- Holds one rotor blade and turns on a fixed spindle to change its pitch.
- Datum: mast axis; distances run outward.
- Spindle: 15 mm, ending at 88.5 mm, closed by a 24 mm washer and an M8 cap screw that reach 100.5.
- Bearings: needle bearings 15 × 21 × 12 at 36 and 64 mm; a steel washer 28 × 3 at 76.5; a thrust bearing 28 × 9 at 79.5. All must be fitted without splitting the piece.
- Blade: root with shims 21 mm thick, from 105 mm outward, on a 10 mm bolt at 126, whose shoulder is 35 mm long. It folds on that bolt.
- Pitch arm: 9.85 mm thick, on the leading side, its seat 13 mm from the axis, two M4 screws at 52 and 60. It is pushed with up to 160 N, 42 mm from the axis.
- Loads: 9 kN outward; about 90 N m of flap bending, as an estimate.
- 240 a year.

The thrust bearing decides the inside. At 28 mm it can't pass a 21.1 mm fork, so a 28.2 mm pocket runs in from the outer end, right through the fork.

That thins the two cheeks to between 3.9 and 4.8 mm at the bolt. The bolt's shoulder ends 1 mm inside the flat at the nut, so it bears on about 4.2 mm of one cheek and 3.2 of the other. Half of the 9 kN gives 107 MPa in the first and 141 in the second. If the bolt takes the flap bending too, the second carries up to 7.4 kN, or about 230 MPa, which 7075-T6, with a yield near 500, still bears. Through the bolt hole the two cheeks keep some 230 mm², so the pull gives 39 MPa there, and bending adds up to 35. Beside the thrust bearing the pull gives 18, and bending adds about 24. The bolt hole, with up to 74 in all, is the weakest section.

The needle bearings press into 20.97 mm seats from either end. Outside, the piece grows from 29 mm at the root to 40 at the fork, so metal lies where the pocket needs it. Flats 36 mm apart seat the bolt's head and nut.

A 10 mm groove keys the pitch arm, so its two screws only hold it down. I turn and bore the piece from both ends, then mill fork, flats and groove.

The model, in FreeCAD:

```python
"""Grip. Built along z as it is turned; -x is its upper face, -y its leading side, with the groove that keys the pitch arm."""

import FreeCAD as App
import Part
from FreeCAD import Vector

X, Y, Z = Vector(1, 0, 0), Vector(0, 1, 0), Vector(0, 0, 1)
SIDES = (-1, 1)  # upper, lower
SEAT_FIT = 0.02
BLADE_BOLT_SIZES = (10, 35, 8, 13, 16, 7, 5)
BLADE_BOLT_HOLE = BLADE_BOLT_SIZES[0] + 0.02
SPINDLE_D = 15
GRIP_START, GRIP_END, GRIP_ROOT_D, GRIP_D, GRIP_FLATS, FORK_START = 36, 148, 29, 40, 36, 96
GRIP_SHOULDER = [(34, 72), (38, 75)]  # diameter and place, where the neck steps up to the fork
NEEDLES = (15, 21, 12)
RADIAL_AT = (36, 64)
BACKING_AT = 76.5
THRUST = (15, 28, 9)
BLADE_BOLT = 126
ROOT_T = 20
SHIM_T = 0.5
FORK_PLAY = 0.1
FORK_GAP = ROOT_T + 2 * SHIM_T + FORK_PLAY
ARM_FLAT = 13
ARM_GROOVE = 10
ARM_SCREWS = (52, 60)


def slot(width, y0, y1, z0, z1, end, r):
    """A block centred on x = 0, its two corners at z = end rounded along y."""
    block = Part.makeBox(width, y1 - y0, z1 - z0, Vector(-width / 2, y0, z0))
    corners = [e for e in block.Edges
               if abs(e.CenterOfMass.z - end) < 1e-6 and abs(e.CenterOfMass.x) > width / 4]
    return block.makeFillet(r, corners)


def half_section(steps):
    """The face that is revolved about Z, through (diameter, z)."""
    points = [Vector(d / 2, 0, z) for d, z in steps]
    return Part.Face(Part.makePolygon(points + points[:1]))


def drill(spots, out, d, depth):
    """Holes whose mouths lie at spots and look along out."""
    return [Part.makeCylinder(d / 2, depth, s, -out) for s in spots]


def housing(bearing, fit=SEAT_FIT):
    """A bearing's seat, and its depth; a negative fit is play."""
    return round(bearing[1] - fit, 2), bearing[2]


def make_turned(steps):
    return half_section(steps).revolve(Vector(0, 0, 0), Z, 360)


GRIP_POCKET, GRIP_BORE, ARM_END = THRUST[1] + 0.2, SPINDLE_D + 1, ARM_SCREWS[1] + 5.5


def grip_blank():
    seat, wide = housing(NEEDLES, 0.03)
    return make_turned([(seat + 0.8, GRIP_START), (GRIP_ROOT_D, GRIP_START), *GRIP_SHOULDER, (GRIP_D, FORK_START + 10), (GRIP_D, GRIP_END - 12), (GRIP_D - 6, GRIP_END), (GRIP_POCKET, GRIP_END), (GRIP_POCKET, BACKING_AT),
                        (seat + 0.6, BACKING_AT), (seat, BACKING_AT - 0.3), (seat, RADIAL_AT[1]), (GRIP_BORE, RADIAL_AT[1]), (GRIP_BORE, GRIP_START + wide), (seat, GRIP_START + wide), (seat, GRIP_START + 0.4)])


grip = grip_blank()
grip = grip.cut(slot(FORK_GAP, -GRIP_D, GRIP_D, FORK_START, GRIP_END + 9, FORK_START, 5.5))
for s in SIDES:
    grip = grip.cut(Part.makeBox(10, 40, 80, Vector(s * (GRIP_FLATS / 2 + 5) - 5, -20, GRIP_END - 80)))
grip = grip.cut(slot(ARM_GROOVE, -ARM_FLAT - 10, -ARM_FLAT, GRIP_START - 9, ARM_END + 5, ARM_END + 5, 4.5))
for hole in drill([Vector(GRIP_D / 2, 0, BLADE_BOLT)], X, BLADE_BOLT_HOLE, GRIP_D):
    grip = grip.cut(hole)
for hole in drill([Vector(0, -ARM_FLAT, z) for z in ARM_SCREWS], -Y, 4, ARM_FLAT):
    grip = grip.cut(hole)

result = grip.removeSplitter()
Part.show(result)
```
